A wheel axle leaves an amphibious vehicle's hull below the waterline, and this part keeps the water out there. Measured from the axle's centre:

- One side: a flat, upright metal face. Outside the hull it is an aluminium flange, 138 mm across with a 64 mm bore. Inside it is a steel rail with a 44 mm hole, flat from 70 mm below the axle to 54 mm above it, where the rail bends away.
- Other side: the plastic hull's wall, 5 mm away at the axle and leaning by 1.5 degrees. It has a 44 mm hole for the axle.
- Four spacers, 16 mm thick, cross the gap on a 100 mm circle at 45 degrees. The hull has 24 mm holes round them.
- With heat and cold the hull slides up to 4 mm each way.
- Each axle needs one on both faces of the hull's wall, where the lean is opposite: 16 a vehicle, 640 a year.
- About 0.3 m of water outside; chain oil and mud.

The gap is a wedge, so the gasket is one too. A flat ring would be squeezed hard on one edge and hang loose on the other. Free, it is 6.25 mm thick at the axle, a quarter more than it has when squeezed, and runs from about 4 to 8.5 mm across its width.

The four holes are evenly spaced, so the same gasket, turned half round, fits the wall's other face. At 640 a year one simple mould pays. It parts at the flat face, and the rim has 2 degrees of draft. NBR stands the chain oil.

The spacer holes are 15 mm, 1 mm tight, so each seals round its spacer and holds the gasket in place. The ring is 138 mm outside and 64 inside. That leaves 7 and 6 mm of rubber beside the hull's 24 mm holes, and still 2 mm when the hull has slid by 4. On the steel rail the ring's top 15 mm lie over the bend and don't count. Below it, 6.6 mm of backed rubber remain above the upper holes, and 2.6 mm when the hull has slid up.

The part in build123d (millimetres):

```python
"""Flange gasket. A wedge that takes up the draft of the hull's wall; it is thickest on +x, and drawn before it is squeezed."""

import math
from build123d import *

N7 = 0.02
RUBBER_TIGHT = 1  # what rubber is over its hole, or under its peg


def polar(radius, angle, centre=(0, 0)):
    return centre[0] + radius * math.cos(math.radians(angle)), centre[1] + radius * math.sin(math.radians(angle))


def circle_of(count, radius, start=0):
    return [polar(radius, start + 360 * k / count) for k in range(count)]


def tan(angle):
    return math.tan(math.radians(angle))


HULL_WALL = 6.5
WELL_DRAFT = 1.5
GASKET_T, GASKET_SQUEEZE = 5, 0.2  # as fitted, at the axle
SPACER_D = 16
SPACER_H = HULL_WALL + 2 * GASKET_T
BEARINGS = {"6203": (17, 40, 12), "6005": (25, 47, 12), "6205": (25, 52, 15), "6305": (25, 62, 17), "6207": (35, 72, 17), "61816": (80, 100, 10)}  # bore, outside, width
SEALS = {25: (42, 7), 35: (62, 7), 45: (72, 8)}  # DIN 3760, by shaft: outside, width
OUTER_FLANGE_D = 138
OUTER_BOLTS = circle_of(4, 50, 45)
OUTER_SEAT = BEARINGS["6207"][2] + SEALS[45][1] + 2
OUTER_FLANGE_BORE = [(64, SPACER_H + 9), (72 - N7, OUTER_SEAT)]

free = 1 / (1 - GASKET_SQUEEZE)
with BuildPart() as gasket:
    with BuildSketch():
        Circle(OUTER_FLANGE_D / 2)
        Circle(OUTER_FLANGE_BORE[0][0] / 2, mode=Mode.SUBTRACT)
        with Locations(*OUTER_BOLTS):
            Circle((SPACER_D - RUBBER_TIGHT) / 2, mode=Mode.SUBTRACT)
    extrude(amount=2 * GASKET_T, taper=2)
    split(bisect_by=Plane((0, 0, free * GASKET_T), z_dir=(-free * tan(WELL_DRAFT), 0, 1)), keep=Keep.BOTTOM)

result = gasket.part
```
